When somebody holds or twists a robot's wheel, this part must let the gear slip on the shaft at about 0.2 N m, and drive without slip below that. It is fixed to a 3 mm steel shaft against a collar; measure inward from that collar's face. The shaft is knurled from 3.3 to 7.8 mm, and a washer closes the room at 8.4 mm. The acetal gear has a 4.86 mm bore and a pocket 12.4 mm in diameter with its floor at 1.2 mm; that floor will be shaped to match your part. A spring of 4.9 mm inside diameter presses the gear toward the collar with 22 N, or 27 N once the gear has moved its permitted 0.4 mm. Grease is present. Make 20,000 a year.

I use a disc with radial ridges, since plain friction faces would slip at a torque that changes with every trace of grease. Twelve ridges with 45° flanks stand from 4 to 5.85 mm radius and enter the gear's floor by 0.4 mm, exactly the lift allowed. At 27 N and 4.9 mm mean radius, with a friction coefficient of 0.2, they let go at 27 × 4.9 × 1.2/0.8 = 200 N mm.

The disc is 12 mm in diameter and 1.1 mm thick, and fits the pocket with 0.2 mm all round. A hub of 4.72 mm continues from it over the knurl, which holds it on the shaft, and the gear turns and slides on this hub. It is moulded 0.14 mm under the gear's bore, because it swells when pressed on the shaft.

The bore is 2.92 mm. Acetal suits the sliding and the snap of the ridges. The gate lies in a well in the flat face.

The model, in build123d:

```python
"""Clutch. A ridged disc, pressed on the shaft's knurl up to its collar. The output gear turns and slides on its hub, and rides over the ridges near 0.2 N m.

The collar's face lies at z = -1.7, and inward is toward -z."""

from build123d import *

DRAFT = 1.0
FINE_DRAFT = 0.6
SHAFT_D = 3.0
LEAD_IN = 0.3
GATE_WELL_D = 1.6
GATE_WELL = 0.5
OUTPUT_Z, CLUTCH_Z, CLUTCH_R, CLUTCH_HUB = (-4.8, -1.5), (-2.8, -1.7), 6.0, 2.36
RIDGES, RIDGE_DEPTH, RIDGE_FROM, CLUTCH_GATE_R = 12, 0.4, 4.0, 4.6
CLUTCH_FITTED = 5.3
SPRING_FOOT = OUTPUT_Z[0] - CLUTCH_FITTED


def outline(points, radius=0):
    clockwise = sum(a[0] * b[1] - a[1] * b[0] for a, b in zip(points, points[1:] + points[:1])) < 0
    with BuildSketch() as sketch:
        Polygon(*(points[::-1] if clockwise else points), align=None)
        if radius:
            fillet(sketch.vertices(), radius)
    return sketch.sketch


def discs(radius, places=((0, 0),)):
    with BuildSketch() as sketch:
        with Locations(*places):
            Circle(radius)
    return sketch.sketch


def prism(sketch, z0, z1):
    return Part([Solid.extrude(Pos(0, 0, z0) * face, (0, 0, z1 - z0)) for face in sketch.faces()])


def drafted(sketch, z0, z1, draft=DRAFT):
    """The sketch at z0, narrowing toward z1."""
    solids = [Solid.extrude(face, (0, 0, abs(z1 - z0))) for face in sketch.faces()]
    solids = [solid.draft(solid.faces() - solid.faces().filter_by(Plane.XY), Plane.XY, draft) for solid in solids]
    return Part([Pos(0, 0, z0) * (solid if z1 > z0 else solid.mirror(Plane.XY)) for solid in solids])


def across_x(sketch, x0, x1):
    """A sketch of y and z, from x0 to x1."""
    return Part([Solid.extrude(Plane.YZ.offset(x0) * face, (x1 - x0, 0, 0)) for face in sketch.faces()])


def lead_in(d, z, way, places=((0, 0),), depth=LEAD_IN):
    """The chamfer at the mouth of a bore that starts at z and runs up (way 1) or down."""
    return drafted(discs(d / 2 + depth, places), z, z + way * (depth + 0.05), 45)


def gate_well(radius, z, way):
    """Sinks the gate's stub under a running face at z; it reaches up (way 1) or down."""
    return drafted(discs(GATE_WELL_D / 2, [(radius, 0)]), z, z + way * GATE_WELL, 15)


POCKET_FLOOR, CLUTCH_BORE = CLUTCH_Z[0] - 0.1, SHAFT_D - 0.08


def ridges(beyond):
    """The clutch's radial ridges with flanks of 45 degrees; beyond lengthens and deepens them into the gear's grooves."""
    low, crest = POCKET_FLOOR - RIDGE_DEPTH - beyond, 0.2 - beyond
    flare = crest + CLUTCH_Z[0] - low
    ridge = across_x(outline([(-crest, low), (crest, low), (flare, CLUTCH_Z[0]), (-flare, CLUTCH_Z[0])]), RIDGE_FROM - 1.5 * beyond, CLUTCH_R - 0.15 + 1.5 * beyond)
    return [Rot(0, 0, 360 * k / RIDGES) * ridge for k in range(RIDGES)]


def clutch_hollows():
    return [lead_in(CLUTCH_BORE, CLUTCH_Z[1], -1), gate_well(CLUTCH_GATE_R, CLUTCH_Z[1], -1)]


end = SPRING_FOOT + 0.15
with BuildPart() as clutch:
    add(prism(discs(CLUTCH_R), *CLUTCH_Z))
    add(ridges(0))
    add(drafted(discs(CLUTCH_HUB), CLUTCH_Z[0], end, FINE_DRAFT))
    add(prism(discs(CLUTCH_BORE / 2), end, CLUTCH_Z[1]), mode=Mode.SUBTRACT)
    add(clutch_hollows(), mode=Mode.SUBTRACT)

result = clutch.part
```
